- Passes drive from one shaft to a parallel one inside the side case of a robot's wrist.
- Datum: the floor of the gear case.
- Its shaft is 16.02 mm thick, from a shoulder level with the floor to 15 mm above it, with a 5 × 5 key, 12 mm long.
- Mating wheel: module 2, 64 teeth, 20° spur, from 3 to 15 mm above the floor; the shafts are 104 mm apart.
- The case leaves a radius of 45 mm round this shaft.
- 31 N m at peak, in both directions, up to about 3,200 rpm.
- Runs in an oil bath; the case is opened only for repair.
- 30 a year.

The shafts' distance asks for 104 − 64 = 40 teeth of module 2. That makes the gear 84 mm across its tips, 3 mm clear of the case wall.

At peak, 31 N m on a 40 mm pitch radius is 780 N. Over 12 mm of face that gives about 84 MPa at the root, so the mating wheel's width is enough here too. The material is 16MnCr5: turned, broached, hobbed, drilled, tapped and case-hardened, with the bore ground last. The flanks need honing after hardening.

A 26 mm hub stands out by 3 mm on one side. It rests on the shaft's shoulder and lifts the teeth off the floor into line with the wheel, without a loose spacer. The 16 mm bore is a press fit of 0.02 mm, and the keyway runs right through, so one stroke of the broach cuts it. But for two threads the body stays a plain disc; it weighs about half a kilogram, and pockets would save little.

For a repair the gear must be pulled off: the press fit holds it with some 10 kN, and a puller's claws don't fit into the 3 mm round it and behind it. So two M6 threads run right through the disc, opposite each other on a 50 mm circle and masked while the gear is carburised, for a puller's screws; the puller's middle screw presses on the shaft's end. Each M6 screw then pulls 5 kN, or 250 MPa on its 20 mm², which class 8.8 bears.

The model, in CadQuery:

```python
"""Transfer pinion, about the z axis. The gear case's floor lies at z = 79, and the teeth stand above it."""

import math
import cadquery as cq


def polar(r, angle):
    return (r * math.cos(math.radians(angle)), r * math.sin(math.radians(angle)))


BACKLASH = 0.1


def tip_d(module, teeth):
    return module * (teeth + 2)


def tooth_gap(module, teeth, z0, z1):
    """The space between two involute teeth, 20 degrees, on +x."""
    pitch_r = module * teeth / 2
    base_r, root_r, out_r = pitch_r * math.cos(math.radians(20)), pitch_r - 1.25 * module, pitch_r + 1.1 * module
    low_r = max(base_r, root_r + 0.3 * module)
    involute = lambda r: math.sqrt((r / base_r) ** 2 - 1) - math.acos(base_r / r)
    half = lambda r: math.degrees((math.pi * module / 2 + BACKLASH) / (2 * pitch_r) - involute(pitch_r) + involute(r))
    floor = half(low_r) - math.degrees(0.2 * module / root_r)
    return (
        cq.Workplane("XY", origin=(0, 0, z0))
        .moveTo(*polar(low_r, half(low_r)))
        .threePointArc(polar(pitch_r, half(pitch_r)), polar(out_r, half(out_r)))
        .lineTo(*polar(out_r, -half(out_r)))
        .threePointArc(polar(pitch_r, -half(pitch_r)), polar(low_r, -half(low_r)))
        .lineTo(*polar(root_r, -floor))
        .lineTo(*polar(root_r, floor))
        .close()
        .extrude(z1 - z0)
    )


def tooth_gaps(module, teeth, z0, z1):
    """A tooth stands on +x."""
    gap = tooth_gap(module, teeth, z0, z1).val()
    return cq.Workplane("XY").polarArray(0, 180 / teeth, 360, teeth).eachpoint(lambda loc: gap.moved(loc))


KEY_W, KEY_HUB_DEPTH = 5, 2.3  # DIN 6885 A
CASE_FLOOR_Y = -79
TRANSFER_PINION, TRANSFER_Z, TRANSFER_BORE, TRANSFER_HUB_D = (2, 40), (82, 94), 16, 26  # the pinion's module and teeth
CASE_DEPTH = -CASE_FLOOR_Y  # the shoulder that the pinion is pressed up to

edge = 0.5
bore_r, hub_r, tip_r = TRANSFER_BORE / 2, TRANSFER_HUB_D / 2, tip_d(*TRANSFER_PINION) / 2
seat, (shoulder, top) = CASE_DEPTH, TRANSFER_Z

# (radius, height), with the outer corners chamfered
profile = [
    (bore_r + edge, seat),
    (hub_r - edge, seat),
    (hub_r, seat + edge),
    (hub_r, shoulder),
    (tip_r - edge, shoulder),
    (tip_r, shoulder + edge),
    (tip_r, top - edge),
    (tip_r - edge, top),
    (bore_r + edge, top),
    (bore_r, top - edge),
    (bore_r, seat + edge),
]
blank = cq.Workplane("XZ").polyline(profile).close().revolve(360, (0, 0, 0), (0, 1, 0))

# M6, masked while the gear is carburised
puller_holes = (
    cq.Workplane("XY", origin=(0, 0, shoulder))
    .pushPoints([(0, 25), (0, -25)])
    .circle(6 / 2)
    .extrude(top - shoulder)
)

keyway = cq.Workplane("XY", origin=(0, 0, seat)).box(
    bore_r + KEY_HUB_DEPTH, KEY_W, top - seat, centered=(False, True, False)
)

result = blank.cut(puller_holes).cut(tooth_gaps(*TRANSFER_PINION, *TRANSFER_Z)).cut(keyway)
```
